- Separates 230 V parts from air tubes, a 24 V board and fingers inside a steel control box.
- Datum: column axis, top of the box floor z = 0, mm. Near wall's inner face y = -20, front edge x = -68.5, lid underside z = 102.
- Mains parts: socket for the press cable, which brings the 230 V, through the near wall to y = -2; supply to x = 15, y = 8; fuse to x = 17; switch to y = 23.
- Tubes start at x = 24 and y = 29.
- Floor screws: M4 at (-34, 16) and (-8, 16).
- Wires through: 6 mm cable at x = -26, z = 74; two leads at x = -56, z = 20; two earth wires at y = 8, z = 92.
- Buzzer leads cross at x = -65, z = 46 and leave forward with the lid.
- Must not feed a fire. 300 a year.

The box's own near wall already shields one side and the lid closes the front and top, so the cover only needs an L-shaped wall round the other two. It is 2 mm polycarbonate, rated V0: it insulates, and it won't carry a flame. At 300 a year it is cut from sheet and bent hot, with no mould to pay for.

The wall's outer faces lie at x = 21 and y = 27. That puts 2 mm between it and the fuse and switch inside, and keeps it off the tubes outside. It is 101 mm high, 1 mm short of the lid.

A foot folds inward from the long side and takes both floor screws; short reliefs free its ends. Round holes of 8, 12 and 8 mm pass the wires. The buzzer's way is a slot open at the front edge, so its leads come out with the lid.

With the lid off, the cover does not keep fingers out: the front is open, and so is the top, over 87.5 by 45 mm, and switching off still leaves the socket, the fuse and the switch's inlet live. A roof and a front on the cover would not cure that, because the switch comes away on the lid with its wires on. The lid has no warning yet, so its designer is asked for a 25 mm electric shock sign on top of the lid, with the words "Unplug the press cable before opening". It must be there before any are made, and all work inside is done unplugged.

CAD program (CadQuery, mm):

```python
"""Mains cover. On the box's floor: it keeps air tubes and board from the socket, fuse, switch and supply, and fingers only while the lid is on."""

import cadquery as cq

CLEARANCE = {3: 3.4, 4: 4.5, 5: 5.5, 6: 6.6, 8: 9, 10: 11}  # ISO 273 medium
POST_TOP = 650
TOP_THICK = 12
SHEET = 2
SHELF_THICK = 2
SHELF_Z = POST_TOP + TOP_THICK
BOX_X = (-71, 53)
BOX_Y = (-22, 120)
BOX_Z = SHELF_Z + SHELF_THICK
BOX_TOP = 770
MAINS_CORNER, MAINS_FOOT, MAINS_SCREWS, WALL_GAP = (21, 27), (-44, 2, 10), [(-34, 16), (-8, 16)], 0.5  # the wall round the mains parts: its corner, and its foot from, to and inner edge
PRESS_WAY, SUPPLY_WAY, BUZZER_WAY, EARTH_WAY = (-26, 740, 8), (-56, 686, 12), (-65, 712, 5), (8, 758, 8)  # ways through it: along, height and size


def block(xs, ys, zs):
    return (
        cq.Workplane("XY")
        .box(xs[1] - xs[0], ys[1] - ys[0], zs[1] - zs[0], centered=False)
        .translate((xs[0], ys[0], zs[0]))
    )


def folded(points, thick, plane, depth, inside, outside):
    """Sheet of an angled section, with an inside radius of one thickness; inside and outside are the middles of the bend's edges."""
    return (
        cq.Workplane(plane)
        .polyline(points)
        .close()
        .extrude(depth)
        .edges(cq.selectors.NearestToPointSelector(inside))
        .fillet(thick)
        .edges(cq.selectors.NearestToPointSelector(outside))
        .fillet(2 * thick)
    )


PANEL_X = BOX_X[0] + SHEET
BOX_HIGH = BOX_TOP - SHEET - BOX_Z
BOX_FRONT, RELIEF_DEEP = PANEL_X + 0.5, 3 * SHEET
REAR_WALL_Y = (BOX_Y[0] + SHEET + WALL_GAP, BOX_Y[1] - SHEET - WALL_GAP)

(x1, y1), (start, end, toe), y0, floor = MAINS_CORNER, MAINS_FOOT, REAR_WALL_Y[0], BOX_Z + SHEET
x2, y2 = x1 - SHEET, y1 - SHEET  # the wall's inner faces
high = BOX_HIGH - SHEET - 2 * WALL_GAP
middle = (start + end) / 2

wall = folded(
    [(x1, y0), (x1, y1), (BOX_FRONT, y1), (BOX_FRONT, y2), (x2, y2), (x2, y0)],
    SHEET, cq.Plane.named("XY"), high,
    (x2, y2, high / 2), (x1, y1, high / 2),
)
wall = wall.cut(block((x2, x1), (y0, y0 + SHEET), (0, SHEET)))  # clear of the box's bend
wall = wall.cut(block((start - SHEET, end + SHEET), (y2, y1), (0, RELIEF_DEEP)))

foot = folded(
    [(toe, 0), (y1, 0), (y1, RELIEF_DEEP), (y2, RELIEF_DEEP), (y2, SHEET), (toe, SHEET)],
    SHEET, cq.Plane.named("YZ", origin=(start, 0, 0)), end - start,
    (middle, y2, SHEET), (middle, y1, 0),
)
cover = wall.union(foot)

cover = cover.cut(cq.Workplane("XY").pushPoints(MAINS_SCREWS).circle(CLEARANCE[4] / 2).extrude(SHEET))
for x, z, d in (PRESS_WAY, SUPPLY_WAY):
    cover = cover.cut(cq.Workplane("XZ", origin=(x, y1, z - floor)).circle(d / 2).extrude(SHEET))
cover = cover.cut(
    cq.Workplane("YZ", origin=(x1, EARTH_WAY[0], EARTH_WAY[1] - floor)).circle(EARTH_WAY[2] / 2).extrude(-SHEET)
)
cover = cover.cut(  # open to the front, so that the buzzer's leads come away with the hood
    cq.Workplane("XZ", origin=(BOX_FRONT, y1, BUZZER_WAY[1] - floor))
    .slot2D(2 * (BUZZER_WAY[0] - BOX_FRONT) + BUZZER_WAY[2], BUZZER_WAY[2])
    .extrude(SHEET)
)

result = cover
```
